Two links, one on each side of a breaker's mechanism, push its contact rotor shut and pull it open through 28°, each joining a 4 mm pin on the rotor, 13 mm from its axis, to a 5 mm knee pin 22.75 mm away. Each runs in a rotor groove that is 2.8 mm wide at its floor, 7.5 mm from the rotor's axis, and in a case slot narrowing from 3.1 to 2.6 mm, and carries 210 N in compression when the contacts are closed. A fixed 4.5 mm stud, centred 29.6 mm from the rotor pin along the line of the pins and 4.2 mm off it, away from the side to which the knee folds, must stop the knee just short of straight, and must push it into folding when a trip drives the link forward; 100,000 links a year are needed, for 20,000 greased operations at -5 to +40 °C.

The slot decides the thickness. At 2 mm the link has 0.3 mm free on each side at the slot's narrow end; a 3 mm link would not go in.

I blank it from C45 and harden it, since both eyes turn on hard pins and one end strikes a stud. The holes are 4.1 and 5.1 mm, for 0.1 mm of play.

The body is about 8.5 mm wide. Beside the smaller hole that leaves (8.5 - 4.1) x 2 = 8.8 mm², so 210 N gives only 24 MPa. Its rounded end still clears the groove's floor by about 1 mm.

The knee end is cut at a slant, 5 mm from the knee pin's axis, facing 57° away from the line of the pins. Resting on the stud, it holds the knee short of straight. When a trip drives the link forward, the same slope slides on the stud and kicks the knee sideways. The cut leaves 2.45 mm of steel beside the hole.

The model, in FreeCAD:

```python
"""Lower link."""

import math

import FreeCAD as App
import Part
from FreeCAD import Vector

SPLIT = 26
CLOSED = -10


def turned(x, y, angle):
    return App.Rotation(Vector(0, 0, 1), angle).multVec(Vector(x, y, 0))


def corner(point, radius):
    return (point.x, point.y, radius)


ROTOR = Vector(0, SPLIT, 0)
CRANK_R = 13
CRANK_ANGLE = 38
SMALL_PIN = 4
PIN_D = 5
PIN_PLAY = 0.1
SMALL_HOLE, PIN_HOLE = SMALL_PIN + PIN_PLAY, PIN_D + PIN_PLAY
KNEE = Vector(1, 52.3, 0)
CRANK = ROTOR + turned(CRANK_R, 0, CRANK_ANGLE + CLOSED)
NOSE = 5
NOSE_ANGLE = -57
SHEET = 2
LINK_W = 8.5
LOWER_L = (KNEE - CRANK).Length
LOWER_LINK = [(-LINK_W / 2, -LINK_W / 2, 4.2), (13, -LINK_W / 2, 4),
              *[corner(Vector(LOWER_L, 0, 0) + turned(NOSE, y, NOSE_ANGLE), r) for y, r in ((-5.3, 1.5), (6.3, 2))],
              (LOWER_L + 3, 5, 4), (-LINK_W / 2, LINK_W / 2, 4.2)]
corners = LOWER_LINK
thickness = SHEET
holes = [((0, 0), SMALL_HOLE), ((LOWER_L, 0), PIN_HOLE)]


def rounded_outline(corners):
    """Closed wire through the corners (x, y, radius), each rounded by a tangent arc."""
    points = [Vector(x, y, 0) for x, y, r in corners]
    arcs = []
    for i, point in enumerate(points):
        r = corners[i][2]
        back = (points[i - 1] - point).normalize()
        ahead = (points[(i + 1) % len(points)] - point).normalize()
        half = back.getAngle(ahead) / 2
        reach = r / math.tan(half)
        middle = (back + ahead).normalize() * (r / math.sin(half) - r)
        arcs.append((point + back * reach, point + middle, point + ahead * reach))
    edges = []
    for i, (start, middle, end) in enumerate(arcs):
        edges.append(Part.Arc(start, middle, end).toShape())
        edges.append(Part.LineSegment(end, arcs[(i + 1) % len(arcs)][0]).toShape())
    return Part.Wire(edges)


part = Part.Face(rounded_outline(corners)).extrude(Vector(0, 0, thickness))
for (x, y), d in holes:
    part = part.cut(Part.makeCylinder(d / 2, thickness + 2, Vector(x, y, -1)))

result = part
Part.show(result)
```
